Two places in an XY table need a flat connecting piece, and one part should serve both: four times as a foot under a profile and twice as the joint between a carriage and the beam above it, 1,800 a year in all. Measured from the part's centre, the profile over a foot is 40 mm wide with M4 slot nuts in rows at ±15, and M4 bench bolts must be reached from above, past a carriage 48 mm wide. At the joint, the carriage has M4 threads on a 30 mm square and 6.01 mm locating holes on opposite corners of a 20 mm square. The beam has M4 threads in rows at ±15, 36 mm to each side, and dowel holes for 3 mm pins on its centre line, 32 mm to each side. Its screws are driven from below. A caught tool tilts the joint with up to 35 N m.

Both jobs share the 30 mm row spacing, so one drilling pattern covers them and the part is simply turned over. It is a plate of 6061-T6, 80 x 40 x 7 mm, with the outline and all holes milled from one side before it is turned over and faced to thickness. The lead-ins of the two stepped pins' holes lie on that second face and are cut after facing.

Four counterbored holes on the 30 mm square hold it to the profile or the carriage. The counterbores are 4.8 mm deep, so the 4 mm heads lie below the surface and the beam can rest on the plate. Eight plain 4.5 mm holes stand outside, at 28 and 36 mm. All of them clear the 48 mm carriage, so a key reaches the bench bolts from above, once the beam is moved aside, and the bridge screws from below.

For the joint, two 2.99 mm holes grip the beam's dowels and two more hold stepped pins for the carriage. Feet leave these empty.

Tilting about the plate's edge, the farther pair of screws carries 35,000 × 35 / (2 × (5² + 35²)) = 490 N each, which is little for M4.

The part in build123d (millimetres):

```python
"""Cross plate. A foot with its counterbores down; a bridge adapter with them up, two dowels above and two stepped pins below."""

from collections import namedtuple
from build123d import *

Thread = namedtuple("Thread", "d pitch core clear cbore head key")
M4 = Thread(4, 0.7, 3.3, 4.5, 8, 7, 3)
LEAD_IN, SMALL_LEAD_IN = 0.5, 0.3  # chamfers at the mouths of bores; the dowel and pin holes here take the small one
DOWEL_D, DOWEL_L, DOWEL_CORE, DOWEL_CHIP_ROOM = 3, 8, 2.8, 1
DOWEL_PRESS_D = DOWEL_D - 0.01
BRIDGE_DOWEL_X = 32
BLOCK_HOLES = 20
TOOL_HOLES = 30
CROSS_L, CROSS_W, CROSS_T, CROSS_CBORE, CROSS_HOLES = 80, 40, 7, 4.8, (28, 36)
UP = (Align.CENTER, Align.CENTER, Align.MIN)
DOWN = (Align.CENTER, Align.CENTER, Align.MAX)


def square(pitch):
    return [(a * pitch / 2, b * pitch / 2) for a, b in ((-1, -1), (1, -1), (1, 1), (-1, 1))]


def seat(d, depth, lead_in=LEAD_IN):
    """A bore with its lead-in at each current location."""
    Cylinder(d / 2, depth, align=DOWN, mode=Mode.SUBTRACT)
    Cone(d / 2, d / 2 + lead_in, lead_in, align=DOWN, mode=Mode.SUBTRACT)


def dowel_hole():
    """A blind reamed hole that grips half a dowel, at each current location."""
    seat(DOWEL_PRESS_D, DOWEL_L / 2, SMALL_LEAD_IN)
    Cylinder(DOWEL_CORE / 2, DOWEL_L / 2 + DOWEL_CHIP_ROOM, align=DOWN, mode=Mode.SUBTRACT)


CROSS_OUTER = [(s * x, t * TOOL_HOLES / 2) for s in (-1, 1) for x in CROSS_HOLES for t in (-1, 1)]
ADAPTER_PINS = square(BLOCK_HOLES)[::2]
ADAPTER_DOWELS = [(s * BRIDGE_DOWEL_X, 0) for s in (-1, 1)]

with BuildPart() as part:
    Box(CROSS_L, CROSS_W, CROSS_T, align=UP)
    with Locations((0, 0, CROSS_T)):
        with Locations(*square(TOOL_HOLES)):
            CounterBoreHole(M4.clear / 2, M4.cbore / 2, CROSS_CBORE)
        with Locations(*CROSS_OUTER):
            Hole(M4.clear / 2)
        with Locations(*ADAPTER_DOWELS):
            dowel_hole()
    with Locations(Plane.YX), Locations(*ADAPTER_PINS):
        seat(DOWEL_PRESS_D, CROSS_T, SMALL_LEAD_IN)

result = part.part
```
